- Job: one of four bearers that carry the sheet floor of an equipment cabinet from below, across its width.
- Datum: the middle of the bearer's top face, which lies against the floor's underside.
- At each end an M8 bolt, 497 mm from the datum, comes down through the cabinet rail (4 mm) and the floor (3 mm). Its nut sits under the bearer and must be reached with a spanner.
- The floor sheet ends 515 mm from the datum, the cabinet's outer faces are at 590 mm.
- The hall floor is 102 mm below the datum.
- Worst load: a fitter leaning on the floor, 1,000 N at mid-span.
- Dusty hall, dry.
- The cabinet's bolted faces are kept free of paint, so that they conduct to earth.
- 200 a year.

The bearer is a beam over 994 mm with 1,000 N in the middle, a moment of 248 N·m. A flat 80 x 4 mm strip would see over 1,100 MPa. Bending its edges down 34 mm makes a channel with a section modulus of about 2.3 cm³, and the stress falls to about 107 MPa, against 235 for S235. It sags by about 1.7 mm.

It is laser cut from 4 mm sheet and bent twice, which suits 200 a year without tooling, then powder coated, with both faces masked round the bolt holes for the earth. The legs point down, so the floor lies on a face that is flat for 64 mm between the bends, and the nuts sit between the legs with 72 mm of room for a spanner. The legs end 68 mm above the hall floor. The length of 1,030 mm matches the floor sheet and leaves 18 mm beyond each bolt. The 9 mm holes let the M8 bolts find the rail and floor above.

The model, in OpenSCAD:

```openscad
// Floor bearer. A channel across the cabinet, with its legs down.

$fn = 96;

THICK = 4;
CLEAR_8 = 9;
FLOOR_X = 515;
FLOOR_SCREW_X = 497;
BEARER_W = 80;
BEARER_H = 34;
eps = 0.5;

// A rectangle with its two upper corners rounded.
module arch(w, bottom, top, r) {
    hull() {
        for (side = [-1, 1])
            translate([side * (w / 2 - r), top - r])
                circle(r);
        translate([-w / 2, bottom])
            square([w, top - r - bottom]);
    }
}

// The section of a bent sheet, with an inside radius equal to its thickness.
module section() {
    difference() {
        arch(BEARER_W, -BEARER_H, 0, 2 * THICK);
        arch(BEARER_W - 2 * THICK, -BEARER_H - eps, -THICK, THICK);
    }
}

difference() {
    rotate([90, 0, 90])
        linear_extrude(2 * FLOOR_X, center = true)
            section();
    for (x = [-FLOOR_SCREW_X, FLOOR_SCREW_X])
        translate([x, 0, -THICK - eps])
            cylinder(d = CLEAR_8, h = THICK + 2 * eps);
}
```
